At each bottom corner of a drone's square guard, four rails, a post and a foot come together. Take the post's axis at the top of the foot as datum. Rails of 4 mm carbon tube run inward along x and along y, one pair 3.5 mm up and one 10 mm up, and end 4 mm from the axis. The post, of the same tube, starts 14 mm up. The foot is a hollow square of 31 mm, open at the top with a 28.4 mm opening, centred at (12, 12); its screw column ends 1.5 mm below the rim and takes a 2.9 mm tapping screw with a 5.5 mm head. Landing pushes the foot up with 51 N, and a wall can press 140 N along the rails. Netting lies 3.5 mm outside the post and rail axes. Feet wear and get changed. Needed: twenty a year.

Five tubes and a foot in one knot would take a complicated mould; printed in PA12 powder it is one piece.

The tubes are bonded. Their sockets are printed, then drilled to 4.2 mm so that the epoxy gap is even. Rail sockets are 21 mm deep and the post's 12 mm. The stops at their ends take wall loads by direct pressure: 70 N on a tube end of 9.4 mm² is 7 MPa. Both rails of a side share one upright block, 6.8 mm wide, which keeps it inside the net, and 5 mm webs brace the post.

Below is a 2 mm sole, 31 mm square, that caps the foot. A spigot of 27.8 mm drops 3 mm into the opening with 0.3 mm of play a side. It is there to take side knocks, so that one screw is enough to hold the foot. For that the screw's hole is 3.8 mm: in a 3.4 mm hole the screw would have only 0.25 mm of play a side and be hit first. The wider hole gives it 0.45 mm and still leaves its head a seat 0.85 mm wide. The spigot is hollowed to a 1.2 mm rim, and its 1.5 mm pad lands on the screw column.

The model, in build123d:

```python
"""Lower corner. Joins four lower rails and a post, on a sole that caps the foot."""

from build123d import *

FOOT_W, FOOT_H, FOOT_R = 31, 50, 1.5
FOOT_WALL = 1.3
HEM_Z, LOW_Z = 53.5, 60
SOCKET_R = 3.5
SOCKET_D = 4.2
SOCKET_STOP = 4
LEAD_IN = 0.3
SCREW_HOLE = 3.8  # gives the foot's screw more play than the spigot, which so takes side knocks first
LOW_ARM = 25
LOW_LEG = 16
WEB = 5
SOLE_T = 2
SPIGOT_H, SPIGOT_WALL, SPIGOT_PLAY, SOLE_PAD = 3, 1.2, 0.3, 1.5
FOOT_CENTRE = FOOT_W / 2 - SOCKET_R  # from the post, inward
HEM_RISE, LOW_RISE = HEM_Z - FOOT_H, LOW_Z - FOOT_H
LOWER_SOCKETS = [*(((x * LOW_ARM, y * LOW_ARM, z), (x, y, 0), LOW_ARM - SOCKET_STOP) for z in (HEM_RISE, LOW_RISE) for x, y in ((1, 0), (0, 1))),
                 ((0, 0, LOW_RISE + LOW_LEG), (0, 0, 1), LOW_LEG - SOCKET_STOP)]
MAX = (Align.CENTER, Align.CENTER, Align.MAX)


def rod_socket(mouth, outward, depth, bore=SOCKET_D):
    """The room of one rod: a bore with a lead-in at its mouth."""
    plane = Plane(mouth, z_dir=-Vector(outward))
    return Solid.make_cylinder(bore / 2, depth, plane).fuse(Solid.make_cone(bore / 2 + LEAD_IN, bore / 2, LEAD_IN, plane))


hem, low = HEM_RISE, LOW_RISE
spigot = FOOT_W - 2 * (FOOT_WALL + SPIGOT_PLAY)
with BuildPart() as corner:
    with BuildSketch():
        with Locations((FOOT_CENTRE, FOOT_CENTRE)):
            RectangleRounded(FOOT_W, FOOT_W, FOOT_R)
    extrude(amount=SOLE_T)
    with BuildSketch():
        with Locations((FOOT_CENTRE, FOOT_CENTRE)):
            RectangleRounded(spigot, spigot, FOOT_R)
    extrude(amount=-SPIGOT_H)
    with Locations((FOOT_CENTRE, FOOT_CENTRE, -SOLE_PAD)):
        Box(spigot - 2 * SPIGOT_WALL, spigot - 2 * SPIGOT_WALL, SPIGOT_H, align=MAX, mode=Mode.SUBTRACT)
    chamfer(corner.faces().sort_by(Axis.Z)[0].outer_wire().edges(), LEAD_IN)
    with BuildSketch(Plane.XY.offset(SOLE_T)):
        Circle(SOCKET_R - 0.05)
    extrude(amount=low + LOW_LEG - SOLE_T)
    for plane, way in ((Plane.YZ, 1), (Plane.XZ, -1)):
        with BuildSketch(plane):
            with Locations((0, low)):
                Circle(SOCKET_R - 0.1)
            with Locations((0, (low + SOLE_T) / 2)):
                Rectangle(2 * (SOCKET_R - 0.1), low - SOLE_T)
        extrude(amount=way * LOW_ARM)
        with BuildSketch(plane):
            Polygon((0, low), (LOW_LEG, low), (LOW_LEG, low + 2), (2, low + LOW_LEG - 1), (0, low + LOW_LEG - 1), align=None)
        extrude(amount=WEB / 2, both=True)
    for socket in LOWER_SOCKETS:
        add(rod_socket(*socket), mode=Mode.SUBTRACT)
    for way in (Vector(1, 0, 0), Vector(0, 1, 0)):  # a bed for the hem rail across the sole
        add(Solid.make_cylinder(SOCKET_D / 2 + LEAD_IN, FOOT_W, Plane(way * LOW_ARM + (0, 0, hem), z_dir=way)), mode=Mode.SUBTRACT)
    with Locations((FOOT_CENTRE, FOOT_CENTRE, SOLE_T)):
        Hole(SCREW_HOLE / 2)

result = corner.part
```
